Inside a conveyor roller two ball bearings sit one at each end, on a fixed 20 mm axle. When the axle is screwed up, the inner rings are squeezed towards each other until a step on the axle takes the screw's force. This part keeps that squeeze off the balls. Side thrust on the roller still goes through them, and the part carries what passes from one inner ring to the other.

- Roller: 54 mm wide, with a bearing flush in each face.
- Bearings: 20 × 42 × 12 mm; inner ring 27 mm across at its face.
- The roller's web, which turns, is bored 37 mm.
- Side thrust from a plate dragged across one roller: up to 1.5 kN.
- The part must slide freely over the axle and touch nothing that turns.
- It runs dry, shut in by sealed bearings.
- 720 a year.

Its length is what matters: 54 − 2 × 12 = 30 mm, with square ends, so that the inner rings are held exactly as far apart as the outer ones need.

The bore is 20.4 mm, which slides over the axle without locating on it. The outside is 25 mm, inside the 27 mm face of the inner ring, so the tube cannot rub on a seal or an outer ring. It also clears the turning web by 6 mm all round.

The wall is then 2.3 mm and the end area 164 mm², or 131 mm² at the end with the chamfer. Side thrust of 1.5 kN makes only 11 N/mm² there, and the axle's step takes the screw's force, so mild steel S235 does.

It is faced and parted off on a lathe, because a sawn end would not be square enough. A 0.5 mm chamfer in one end of the bore helps it over the axle.

The model, in CadQuery:

```python
"""Roller tube."""

import cadquery as cq

ROLLER_W = 54
BEARINGS = {"6004": (20, 27, 42, 12), "6804": (20, 23.8, 32, 7), "5005": (25, 34.5, 47, 30)}  # bore, inner ring, outside, width


def turn(profile):
    """Revolves a half section (radius, height)."""
    return cq.Workplane("XZ").polyline(profile).close().revolve(360, (0, 0, 0), (0, 1, 0))


def distance_tube(bearing):
    """Stands between the inner rings, so that the axle screws don't load the balls."""
    bore, ring, _, deep = BEARINGS[bearing]
    r, outside, length = bore / 2 + 0.2, min(ring - 0.3, bore + 5) / 2, ROLLER_W - 2 * deep
    return turn([(r, 0), (outside, 0), (outside, length), (r + 0.5, length), (r, length - 0.5)])


result = distance_tube("6004")
```
